Behind the suction mouth of a hard-floor robot, a wiper gathers the dirt that the air hasn't lifted yet. Datum: x from the middle, y rearward from the wiper's line, z up from the floor.

- The mouth ahead of it spans x ±34.2 and y -15.6 to -0.6, in an underside at z 9.
- The robot drives forward at 0.3 m/s. Crumbs, grit and tile lips of 2 mm must pass without damage.
- Two brushes turn about (±86, -68.6). Their bristles lie on the floor, 1.4 thick, out to a radius of 69, and bring dirt in from the sides.
- A holder clamps the wiper to the underside. Its recess is 1 deep and reaches 9.2 behind the line, out to x ±43.5. Three 3 mm pegs stand at x -26, 0 and 26, y 5.9.
- The holder's lower face is at z 6.4.
- Damp floors; 50,000 a year.

The wiper has to give way to a 2 mm lip and come back, so I take a thermoplastic elastomer. It is injection moulded like any plastic, with no curing time. The blade is 1 mm thick and ends 0.4 mm above the floor, close enough to hold back grit without constant drag. Below the holder 6 mm of it is free to bend.

It runs straight behind the mouth. From x 33.3 two wings slant forward to x 51.5, so that dirt from the brushes is led inward. The bristles cross the outer part of each wing. There its lower edge rises to 3 mm and more, which lets their 1.4 mm pass underneath.

A 1 mm flange behind the blade fills the holder's recess. Three holes on the pegs keep it from being pulled out. The mould is gated on the flange's hidden side, away from the wiping edge.

CAD program (build123d, mm):

```python
"""Scraper. A blade with two wings, which rise to let the bristles pass, and a flange that the holder traps.
Here y counts from the robot's middle, so the wiper's line lies at y -15.4."""

import math
from build123d import *

DRAFT, RIB_DRAFT = 1, 0.6
PEG_D = 3
FLOOR_Z = 9
SCRAPER_Y, SCRAPER_X, SCRAPER_TIP, SCRAPER_T = -15.4, 33.3, (51.5, -34.5), 1
HOLDER_PEGS = [(x, -9.5) for x in (-26, 0, 26)]


def disc(d, *places):
    with BuildSketch() as sketch:
        with Locations(*(places or [(0, 0)])):
            Circle(d / 2)
    return sketch.sketch


def outline(*corners):
    """A polygon; a third number rounds that corner."""
    with BuildSketch() as sketch:
        with BuildLine():
            Polyline(*[c[:2] for c in corners], close=True)
        make_face()
        for x, y, radius in (c for c in corners if len(c) > 2 and c[2]):
            fillet(sketch.vertices().sort_by_distance((x, y, 0))[0], radius)
    return sketch.sketch


def rect(x0, x1, y0, y1, radius=0):
    return outline((x0, y0, radius), (x1, y0, radius), (x1, y1, radius), (x0, y1, radius))


def pair(half):
    with BuildSketch() as sketch:
        add(half)
        mirror(about=Plane.YZ)
    return sketch.sketch


def symmetric(*right):
    """A polygon from the corners of its right half."""
    return outline(*right, *[(-c[0], *c[1:]) for c in reversed(right) if c[0]])


def drafted(sketch, start, end, angle=DRAFT, plane=Plane.XY):
    """The sketch extruded from start to end along the plane's normal, narrowing by the draft angle as it goes."""
    way, solids = math.copysign(1, end - start), []
    for face in sketch.faces():
        with BuildPart() as prism:
            extrude(Pos(0, 0, start) * face, amount=abs(end - start), dir=(0, 0, way))
            if angle:
                draft([f for f in prism.faces() if abs(f.normal_at().Z) < 0.5], Plane((0, 0, start), z_dir=(0, 0, way)), angle)
        solids += [solid.transform_shape(plane.reverse_transform) for solid in prism.solids()]
    return Part(solids)


def pad(*extrusion, **how):
    add(drafted(*extrusion, **how))


def pocket(*extrusion, **how):
    add(drafted(*extrusion, **how), mode=Mode.SUBTRACT)


def holes(d, places, start, end, angle=RIB_DRAFT):
    pocket(disc(d, *places), start, end, angle if abs(end - start) > 3.5 else 0)


ALONG_Y = Plane((0, 0, 0), x_dir=(-1, 0, 0), z_dir=(0, 1, 0))  # sketches in (-x, z), extruded along y


def scraper_band(front, rear):
    """The band between two lines that run beside the blade, so far ahead of it and behind it."""
    slant = math.atan2(SCRAPER_Y - SCRAPER_TIP[1], SCRAPER_TIP[0] - SCRAPER_X)
    line = lambda d: [(SCRAPER_X + d * math.tan(slant / 2), SCRAPER_Y + d), (SCRAPER_TIP[0], SCRAPER_TIP[1] + d / math.cos(slant))]
    return symmetric(*line(-front), *line(rear)[::-1])


half, rise_from = SCRAPER_T / 2, SCRAPER_X + 6
with BuildPart() as scraper:
    pad(scraper_band(half, half), FLOOR_Z, 0.4, RIB_DRAFT)
    pocket(pair(outline((rise_from, 0), (SCRAPER_TIP[0] + 1, 0), (SCRAPER_TIP[0] + 1, 5), (rise_from + 4, 3))), -50, 0, 0, ALONG_Y)
    pad(scraper_band(half, 9) & rect(-SCRAPER_X - 10, SCRAPER_X + 10, -50, 0), FLOOR_Z, FLOOR_Z - 1, 0)
    holes(PEG_D, HOLDER_PEGS, FLOOR_Z - 1.5, FLOOR_Z + 0.5)

result = scraper.part
```
